A sheet-metal tub, 410 x 320 outside with R30 corners, needs a flat rim that closes its top edge, carries the hinged cover and leaves a hatch for service. Origin: centre of the plan; y to the rear.

The cover's wall, 390 x 300, lands on the rim. Two hinges have knuckles 8 mm thick and 40 long, on an axis at x -196, half a millimetre under the rim's top, centred at y ±100. Their leaves lie under the rim, with M4 screws 10.5 mm inward of the axis and ±12 along it. The front hinge is loaded with about 130 N. Two rubber buffers of 12 mm diameter stand at (186, -80) and (186, 42), with 100 N each. A switch nut, 18.5 mm across corners, rises through at (181, -55).

A charger must lift straight out: x -176 to 74, y 55 to 138. Behind it, a folding stay of the cover swings through the hatch at y 139 to 144.5. Hands brush the outer edge. We make 300 a year.

The rim takes hinge and buffer loads on narrow lands, so it is 3 mm S235 plate, laser cut and welded on the wall. A mill rounds the outer top edge to R2, because hands meet it.

The hatch is 360 x 289 with R15 corners, set 2.5 mm to the rear, so that its edge clears the stay by 2.5 mm. The charger clears it by 4 mm at the left and 9 mm at the rear. The side lands are 25 mm wide, and the buffers, from x 180 to 192, just stand on them.

The knuckles come up from below into slots of 9 x 42, half a millimetre wider on each side. 4.5 mm of plate remains outside each slot, held by the tub's wall. The hinge screws get 4.5 mm holes, with their centres 5.5 mm from the hatch's edge.

A notch 12 mm deep and 28 long opens from the hatch round the switch nut and leaves 1.7 mm at its corners. Four 5.5 mm tooling holes sit near the corners.

CAD program (build123d, mm):

```python
"""Shell rim."""

from build123d import *

WIDTH, CORNER = 410, 30
DEPTH = 320
SIDE = WIDTH / 2
SHEET, PLATE, BASE_T = 1.5, 3, 4
FOOT_H = 8
FLOOR = FOOT_H + BASE_T
LEDGE = 183
RIM_ROUND = 2
SET_BACK = 10  # of the cover's wall, behind the tub's outer face
BAND_SIDE = SIDE - SET_BACK
HATCH_W, HATCH_D, HATCH_R, HATCH_Y = 360, 289, 15, 2.5  # set back for the rear stay
RIM_HOLES = [(x, y) for x in (-186, 186) for y in (-134, 134)]  # tooling holes
CLEAR = {2.5: 2.9, 3: 3.4, 4: 4.5, 5: 5.5, 6: 6.6}  # ISO 273 medium
HINGE_YS = (-100, 100)
KNUCKLE_D = 8
HINGE_L = 40
HINGE_HOLE_PITCH = 24
LEAF_FLAT = 10.5
HINGE_X = SHEET + SHEET - BAND_SIDE - KNUCKLE_D / 2
BED_T = 3
RAIL_Z = FLOOR + BED_T
CARRIAGE_H = 16
CARRIAGE_Y = -61
SADDLE_Z, SADDLE_W, SADDLE_T, SADDLE_REAR = RAIL_Z + CARRIAGE_H, 70, 7, 37
POST_Y = CARRIAGE_Y + SADDLE_REAR  # its rear face
SWITCH_NECK = 10
SWITCH_TRAVEL = 2.5
ROLLER_OUT = 12
HEAD_SWITCH = (SADDLE_W / 2 - SWITCH_TRAVEL + ROLLER_OUT + SWITCH_NECK, POST_Y + 3, SADDLE_Z + SADDLE_T / 2)
SWITCH_UP = HEAD_SWITCH[2] - FLOOR
COVER_SWITCH = (SIDE - SHEET - SWITCH_UP, -55, LEDGE - PLATE - 2)


def rounds(plane, spots, d, length, mode=Mode.ADD):
    """Round bosses from the plane along its normal, or against it if the length is negative."""
    with Locations(plane), Locations(*[(u, v, length / 2) for u, v in spots]):
        Cylinder(d / 2, abs(length), mode=mode)


def holes(plane, spots, d, depth):
    rounds(plane, spots, d, depth, Mode.SUBTRACT)


def plan(inset):
    """The cabinet's outline, so far inside the tub's outer face."""
    with BuildSketch() as outline:
        RectangleRounded(WIDTH - 2 * inset, DEPTH - 2 * inset, CORNER - inset)
    return outline.sketch


HINGE_HOLES = [-HINGE_HOLE_PITCH / 2, HINGE_HOLE_PITCH / 2]
HINGE_HOLE_YS = [y + dy for y in HINGE_YS for dy in HINGE_HOLES]
rounded = True

with BuildPart() as part:
    extrude(plan(0), PLATE)
    if rounded:
        fillet(part.edges().group_by(Axis.Z)[-1], RIM_ROUND)
    # hatch with a notch for the cover switch, and slots for the knuckles
    with BuildSketch():
        with Locations((0, HATCH_Y)):
            RectangleRounded(HATCH_W, HATCH_D, HATCH_R)
        with Locations(COVER_SWITCH[:2]):
            RectangleRounded(22, 28, 6)
        with Locations(*[(HINGE_X, y) for y in HINGE_YS]):
            RectangleRounded(KNUCKLE_D + 1, HINGE_L + 2, 1)
    extrude(amount=PLATE, mode=Mode.SUBTRACT)
    holes(Plane.XY, RIM_HOLES, CLEAR[5], PLATE)
    holes(Plane.XY, [(HINGE_X + LEAF_FLAT, y) for y in HINGE_HOLE_YS], CLEAR[4], PLATE)

result = part.part
```
